A robot's rocking axle turns on two flanged pins. Welded frames never come out to size, so the distance between each pin's flange and the beam it is screwed to must be set at assembly.
- Pin: shank 30 mm diameter, flange 56 mm diameter.
- Three M6 screws on a 44 mm circle, 120° apart, pass through the flange and this part into the beam. They clamp with about 24 kN in all.
- Thickness needed: anything from 0.5 to 5.5 mm, measured for each pin, to leave 0.1 mm of end float at that pin, so 0.2 mm for the whole axle.
- It sits under the robot, indoors.
- 20 a year, each of its own thickness.

No single thickness can be made ahead, so the part is a stack: flat rings cut by laser from DC01 sheets of different gauges, put together to the measured figure. It is drawn at 3 mm, the middle of the range. Turning each ring to size would also work, but it would hold up assembly while the lathe is set.

The outside equals the flange's 56 mm, so the clamp force has the full face. The bore is 31 mm, which lets the ring slip over the shank with 0.5 mm all round, since the shank is centred in the beam and not here. Three 6.6 mm holes pass the screws.

The area left is about 1,600 mm², so 24 kN presses with 15 MPa and the stack does not settle. Oil keeps rust off.

The model, in build123d:

```python
"""Axle shim."""

from build123d import *

CLEAR = {2.5: 2.9, 3: 3.4, 4: 4.5, 5: 5.5, 6: 6.6, 8: 9, 10: 11}
EASE = 0.4  # lead-in chamfer on turned pieces
AXLE_SHANK = 30
AXLE_FLANGE = 56
AXLE_PCD = 44
AXLE_SHIM = 3


def eased(points, c):
    """The outline with its outside corners chamfered by c."""
    turn = sum(a[0] * b[1] - b[0] * a[1] for a, b in zip(points, points[1:] + points[:1]))
    out = []
    for a, p, b in zip(points[-1:] + points, points, points[1:] + points[:1]):
        u, v = Vector(*a) - Vector(*p), Vector(*b) - Vector(*p)
        sharp = c and p[0] > 0 and min(u.length, v.length) > 2.1 * c and u.normalized().dot(v.normalized()) > -0.5 and u.cross(v).Z * turn < 0
        out += [(p[0] + w.X * c, p[1] + w.Y * c) for w in (u.normalized(), v.normalized())] if sharp else [p]
    return out


def profile(*points, c=EASE):
    """Half a section (radius, z) to revolve about Z, with lead-in chamfers."""
    return Face(Wire.make_polygon([(r, 0, z) for r, z in eased(list(points), c)]))


def ring(bore, outside, z0, z1, c=EASE):
    return profile((bore / 2, z0), (outside / 2, z0), (outside / 2, z1), (bore / 2, z1), c=c)


def rod(d, z0, z1):
    return Solid.make_cylinder(d / 2, z1 - z0, Plane.XY.offset(z0))


def plain(d, depth, over=1):
    """A hole that runs down from the origin."""
    return rod(d, -depth, over)


def cut(tool, *places):
    """Takes the tool's shape out of the part being built, at each place."""
    with Locations(*(places or [Pos()])):
        add(tool, mode=Mode.SUBTRACT)


def circle_of(pcd, n, z=0, start=0):
    return [Rot(0, 0, start + 360 * k / n) * Pos(pcd / 2, 0, z) for k in range(n)]


def axle_screws(z):
    return circle_of(AXLE_PCD, 3, z, 90)


with BuildPart() as shim:
    revolve(ring(AXLE_SHANK + 1, AXLE_FLANGE, 0, AXLE_SHIM, 0), Axis.Z)
    cut(plain(CLEAR[6], AXLE_SHIM), *axle_screws(AXLE_SHIM))

result = shim.part
```
